A milled camera housing on an outdoor vehicle is closed at the back by a flat 3 mm cover, and the joint must keep out rain and hose water. The housing's rim measures 190 × 80 mm outside; its opening is 184 × 66 mm with 8.5 mm corners. A recess 1.4 mm deep runs round the rim, from the opening out to a 1 mm lip on which the cover seats, with 5.5 mm corners. Four M3 screws hold the cover, 70 mm to each side of the centre and 36.5 mm above and below it. The cover comes off for service. Air reaches 45 °C in the shade, and 12 are needed a year.

The cover seats on metal, so the recess alone sets the squeeze. Closed-cell EPDM foam 2 mm thick is pressed to 1.4, which is 30%: enough to seal with four small screws and a thin cover. Closed cells don't soak up water at the cut edges.

The outline fills the recess, 188 × 78 mm. The inner edge is 182 × 64 mm, 1 mm inside the opening all round. That leaves a band 3 mm wide at the sides, where the recess itself has only 2. The millimetre over the opening has no metal under it and isn't squeezed, so it makes the strip easier to handle but adds nothing to the seal.

The screws pass through the band. Round holes would leave slivers of foam outside them, so I cut notches 3.4 wide that open to the outer edge. About 2.8 mm of foam still runs unbroken inside each screw. Of that, 1.8 mm lies on the recess and seals, nearly as much as the 2 at the sides, and water that follows a thread stays outside it. The flat shape is cut straight from sheet and glued to the housing.

The model, in FreeCAD:

```python
"""Camera gasket."""

import math
import FreeCAD as App
import Part
from FreeCAD import Vector

BOTH = (1, -1)

CLEAR = {3: 3.4, 4: 4.5, 5: 5.5, 6: 6.6, 8: 9, 10: 11, 12: 13.5}
COVER_FOAM_T = 2
COVER_LIP = 1
CAMERA_W = 190
CAMERA_H = 80
CAMERA_SIDE_T = 3
CAMERA_FLOOR_T = 7
BACK_SCREWS = [(x, s * (CAMERA_H - CAMERA_FLOOR_T) / 2) for x in (-70, 70) for s in BOTH]


def block(xs, ys, zs, radius):
    """A box between limits, its edges along one axis rounded."""
    box = Part.makeBox(xs[1] - xs[0], ys[1] - ys[0], zs[1] - zs[0], Vector(xs[0], ys[0], zs[0]))
    upright = [e for e in box.Edges if abs(e.Vertexes[0].Z - e.Vertexes[-1].Z) > 0.5]
    return box.makeFillet(radius, upright)


def span(size, centre=0):
    return centre - size / 2, centre + size / 2


# The outline inside the lip of a box's rim.
outside = block(span(CAMERA_W - 2 * COVER_LIP), span(CAMERA_H - 2 * COVER_LIP), (0, COVER_FOAM_T), 5.5)
room = block(span(CAMERA_W - 2 * CAMERA_SIDE_T - 2), span(CAMERA_H - 2 * CAMERA_FLOOR_T - 2), (0, COVER_FOAM_T), 7.5)
screws = BACK_SCREWS

gasket = outside.cut(room)
for x, y in screws:
    gasket = gasket.cut(block(span(CLEAR[3], x), span(20, y + math.copysign(10 - CLEAR[3] / 2, y)), (0, COVER_FOAM_T), 1))

result = gasket.removeSplitter()
Part.show(result)
```
